Under a robot's arm hangs a 60 mm square motor that people could touch, and this part encloses it. From the motor's axis at the arm's flat underside, the motor reaches 67 mm down and its plugs 42 mm out to both sides of the arm; M3 threads lie 36 mm along and 45 mm across from the axis, in all four quarters, outside an opening 66 mm long and 95 mm wide. A turning gear ring begins 55 mm away along the arm, the air is at up to 40 °C, the plastic must meet UL 94 V-0, and 200 covers are needed a year.

The cover must be wide across the arm for the plugs and narrow along it for the gear ring. So it is a round pot of 102 mm with flats 81 mm apart. It is 75 mm deep; with a 2.5 mm wall, its floor stays 5.5 mm below the motor.

Two hundred a year, with a deep, rounded shape and a colour right through, suit injection moulding. PC-ABS in a V-0 grade resists knocks and meets the flame rule. Walls are 2.5 mm, and all upright faces lean in by 1° from the mouth, so that the part leaves its mould.

A low rim, 84 × 103 × 9 mm, spreads the mouth over the screw positions, still 13 mm from the gear ring. In it, four 10 mm bosses reach to the arm's face, so the screws clamp solid plastic. Each head sinks 3 mm and lies flush. The floor's edge is rounded by 5 mm.

CAD program (CadQuery, mm):

```python
"""Lift motor cover."""

import math
import cadquery as cq

CLEARANCE = {3: 3.4, 4: 4.5, 5: 5.5, 6: 6.6, 8: 9}
COUNTERBORE = {3: 6, 4: 8, 5: 9, 6: 11, 8: 14}


def both_sides(*spots):
    return [(x, side * y) for x, y in spots for side in (-1, 1)]


CAP_WALL = 2.5
CAP_DRAFT = 1  # upright faces lean in from the link, where the sizes hold
CAP_BOSS_D = 10
POT_D, POT_FLATS, POT_H, POT_EDGE, POT_CORNER = 102, 81, 75, 5, 8
POT_FLANGE = (84, 103, 9, 4)  # length, width, thickness, corner
POT_SPOTS = both_sides((-36, 45), (36, 45))
POT_SCREW, POT_SUNK = 3, 3


def lean(z, draft=CAP_DRAFT):
    return z * math.tan(math.radians(draft))


def bosses(spots, d, height):
    """Screw bosses that hang from a rim's ceiling down to the link."""
    boss = cq.Solid.makeCone(d / 2 - lean(height), d / 2, height)
    return cq.Workplane("XY").pushPoints(spots).eachpoint(boss)


def cores(spots, z, d, depth):
    """Pins with draft for the holes that run down from z."""
    pin = cq.Solid.makeCone(d / 2, d / 2 + lean(depth), depth)
    return cq.Workplane("XY", origin=(0, 0, z - depth)).pushPoints(spots).eachpoint(pin)


def rim(size, t):
    """The low rim of a small cover: length, width, height and corner, drawn in by t."""
    length, width, height, corner = size
    plan = cq.Sketch().rect(length - 2 * t, width - 2 * t).vertices().fillet(corner - t)
    return (
        cq.Workplane("XY", origin=(0, 0, -t))
        .placeSketch(plan)
        .extrude(height, taper=CAP_DRAFT)
    )


def pot_form(t):
    """The lift motor cover's outside beyond its flange (t = 0), or the room in it. It is drawn standing on its mouth."""
    plan = (
        cq.Sketch()
        .circle(POT_D / 2 - t)
        .rect(POT_FLATS - 2 * t, 2 * POT_D, mode="i")
        .vertices()
        .fillet(POT_CORNER - t)
    )
    return (
        cq.Workplane("XY", origin=(0, 0, -t))
        .placeSketch(plan)
        .extrude(POT_H, taper=CAP_DRAFT)
        .faces(">Z")
        .edges()
        .fillet(POT_EDGE - t)
    )


def lift_motor_cover_outside():
    return pot_form(0).union(rim(POT_FLANGE, 0))


flange_top = POT_FLANGE[2]

result = (
    lift_motor_cover_outside()
    .cut(rim(POT_FLANGE, CAP_WALL))
    .union(bosses(POT_SPOTS, CAP_BOSS_D, flange_top - 1))
    .cut(pot_form(CAP_WALL))
    .cut(cores(POT_SPOTS, flange_top, CLEARANCE[POT_SCREW], flange_top))
    .cut(cores(POT_SPOTS, flange_top, COUNTERBORE[POT_SCREW], POT_SUNK))
)
```
